Between a telescope pier's 12 mm steel top and the pedestal of the mount, this part carries about 2 kN and lets the mount be swung 2° each way to find north or south. With the 12 mm pivot pin in the pier's top as datum, M12 bolts come up through curved slots at x = ±140, y = ±50 mm, the pin stands 28 mm proud, and two opposed push screws act at x = 156, 28 mm up, from lugs whose faces are 194 mm apart; the pedestal, 170 mm wide from x = -140 to 25, stands on a plane 90 mm up and is held by M12 bolts from above at x = -85 and 0, y = ±45. The drives can jerk the mount with 200 N m, and 12 are built a year.

The part is a stiff block with good threads and one precise hole. I saw it from aluminium 6061-T6 bar, 356 × 170 × 90 mm, then drill, ream and tap it. At 12 a year a casting would not pay for its pattern.

The 170 mm width matches the pedestal and leaves 12 mm to each lug. At 2° the push point moves 156 × sin 2° = 5.4 mm, so the block swings freely. It runs from x = -170 to 186, past the outer bolts and the push screws.

All M12 threads are 26 mm deep, over twice the diameter, because aluminium is softer than the bolts. The upper and lower holes don't meet within 90 mm. A jerk of 200 N m can come across the block, where the lower bolts are only 100 mm apart: that gives 2 kN, or 1 kN a bolt. The upper bolts are 85 mm apart along the block, which gives 2.4 kN, or 1.2 kN a bolt. Both are small loads for M12.

The pivot hole is reamed to 12 mm, 32 mm deep, so the pin never bottoms.

CAD program (FreeCAD, mm):

```python
"""Mount base. It swings on a pin in the pier's top, and is bolted from below.
The origin is where the mount's two axes cross: the pin is at x = -110, y = 0, and the underside at z = -457."""

import math
import FreeCAD as App
import Part
from FreeCAD import Vector

FLIP = App.Rotation(Vector(1, 0, 0), 180)


def tan(a):
    return math.tan(math.radians(a))


def pm(*values):
    """Each value, minus and plus."""
    return [s * v for v in values for s in (-1, 1)]


def grid(xs, ys):
    return [(x, y) for x in xs for y in ys]


def on_top(points, z=0):
    """Sites for holes and screws on the face at height z. A site's z points out of the work."""
    return [App.Placement(Vector(x, y, z), App.Rotation()) for x, y in points]


def beneath(points, z=0):
    return [App.Placement(Vector(x, y, z), FLIP) for x, y in points]


PITCH = {3: 0.5, 4: 0.7, 5: 0.8, 6: 1, 8: 1.25, 10: 1.5, 12: 1.75, 14: 2, 16: 2, 20: 2.5, 24: 3}
TAP_DRILL = {3: 2.5, 4: 3.3, 5: 4.2, 6: 5, 8: 6.8, 10: 8.5, 12: 10.2, 16: 14, 24: 21}
MOUNT_Z = 1382
PIER_TOP = 925
BASE_FROM = -280
BASE_TO = 76
BASE_H = 90
FLATS = 85
BASE_LOW = PIER_TOP - MOUNT_Z
BASE_BOLTS = grid((-250, 30), pm(50))
BODY_BOLTS = grid((-195, -110), pm(45))
AZIMUTH_PIVOT = (-110, 0)
PIVOT_D = 12
PIVOT_IN = 32


def tap(sites, d, depth):
    """Blind threads, drilled three pitches deeper."""
    core, full = TAP_DRILL[d] / 2, depth + 3 * PITCH[d]
    tool = turned([(0, 0), (d, 0), (d, -depth), (2 * core, -depth), (2 * core, -full), (0, -full - core / tan(59))])
    return [tool.transformed(site.toMatrix()) for site in sites]


def ream(sites, d, depth):
    """Blind holes for pins, which end in the drill's point."""
    tool = turned([(0, 0), (d, 0), (d, -depth), (0, -depth - d / 2 / tan(59))])
    return [tool.transformed(site.toMatrix()) for site in sites]


def turned(corners):
    """A turned piece from the corners of its half section: diameter and z."""
    points = [Vector(d / 2, 0, z) for d, z in corners]
    face = Part.Face(Part.makePolygon(points + points[:1]))
    return face.revolve(Vector(0, 0, 0), Vector(0, 0, 1), 360)


base = Part.makeBox(BASE_TO - BASE_FROM, 2 * FLATS, BASE_H, Vector(BASE_FROM, -FLATS, BASE_LOW))
holes = tap(beneath(BASE_BOLTS, BASE_LOW) + on_top(BODY_BOLTS, BASE_LOW + BASE_H), 12, 26)
holes += ream(beneath([AZIMUTH_PIVOT], BASE_LOW), PIVOT_D, PIVOT_IN)

result = base.cut(holes)
Part.show(result)
```
